The ceiling of a centrifuge's 4 °C chamber covers the lid's insulation, meets the chamber's seal and is wiped with detergent or 70% ethanol; it must be flame-retardant, and 2,000 are needed a year. In mm from the spindle and above the bench, with the lid shut, it mounts under a steel plate at height 330 with six 4.8 mm screws on radius 260, and encloses a foam disc (radius 21 to 230, height 318 to 330) and a steel ring (radius 233 to 239, down to 314.1). The seal's free lip stands at radius 225, height 313.5, and must be bent down by 1.5 to 3.5 mm all round, while the seal's firm ridge, at radius 237 to 241 and height 310, should stay clear unless someone leans on the lid; a clear sight tube, 38.8 mm across, ends in the middle at height 315.

The seal's lip may bend by only 1.5 to 3.5 mm, so the height of the face that meets it matters. Injection moulding shapes both sides of the liner in the tool and sets that height. The material is flame-retardant ABS, 3 mm thick throughout; wiping with ethanol is to be tested.

Outside radius 214 mm the face lies flat at height 311. It bends the lip by 313.5 - 311 = 2.5 mm, the middle of the range, and stays 1 mm above the ridge. The inner part is dished upward by 4 mm and just touches the foam.

The outer wall rises 16 mm while it widens by 4 mm, so it leaves the tool freely. It ends in a flange of 540 mm diameter with six 5.5 mm holes, outside the seal, so the screws make no leak into the chamber.

The central hole is 39 mm across. That leaves 0.1 mm round the sight tube, a gap that adhesive can close.

The model, in build123d:

```python
"""Lid liner."""

from math import cos, radians, sin, tan
from build123d import *

Z = Vector(0, 0, 1)
CUT = Mode.SUBTRACT
CLEAR = {3: 3.4, 4: 4.5, 5: 5.5, 6: 6.6, 8: 9}  # ISO 273 medium
WALL = 3


def polar(r, angle, *z):
    return (r * cos(radians(angle)), r * sin(radians(angle)), *z)


SIGHT_D = 40
LID_PLATE = 330
LINER = 311
LINER_DISH = 315
LID_SCREWS = [polar(260, 60 * i, LID_PLATE - WALL) for i in range(6)]


def at(point, way=Z):
    return Location(Plane(point, z_dir=way))


def rods(d, length, starts, way=Z, mode=Mode.ADD):
    with Locations(*[at(p, way) for p in starts]):
        Cylinder(d / 2, length, align=(Align.CENTER, Align.CENTER, Align.MIN), mode=mode)


def holes(d, depth, starts, way=Z):
    rods(d, depth, starts, way, CUT)


def outline(*corners):
    """A face through corners (x, y) or (x, y, radius)."""
    points, spans = [Vector(c[:2]) for c in corners], []
    for i, (p, c) in enumerate(zip(points, corners)):
        a, b = ((points[k % len(points)] - p).normalized() for k in (i - 1, i + 1))
        r, half = sum(c[2:]), radians(a.get_angle(b)) / 2
        spans.append((p + a * r / tan(half), p + (a + b).normalized() * r * (1 / sin(half) - 1), p + b * r / tan(half)) if r else (p,))
    edges = [Edge.make_three_point_arc(*s) for s in spans if len(s) == 3]
    edges += [Edge.make_line(s[-1], t[0]) for s, t in zip(spans, spans[1:] + spans[:1])]
    face = Face(Wire(edges))
    return face if face.normal_at().Z > 0 else -face


SIDE = Plane.XZ


def turned(*corners, mode=Mode.ADD):
    revolve((SIDE * outline(*corners)).faces(), Axis.Z, mode=mode)


LINER_FACE = [(SIGHT_D / 2 - 0.5, LINER_DISH), (190, LINER_DISH, 30), (214, LINER, 30), (246, LINER, 6), (250, LID_PLATE - WALL, 3), (270, LID_PLATE - WALL)]

with BuildPart() as liner:
    turned(*LINER_FACE, (270, LID_PLATE), (247.7, LID_PLATE, 6), (243.7, LINER + WALL, 3), (214.3, LINER + WALL, 27),
           (190.3, LINER_DISH + WALL, 33), (SIGHT_D / 2 - 0.4, LINER_DISH + WALL))
    holes(CLEAR[5], WALL, LID_SCREWS)

result = liner.part
```
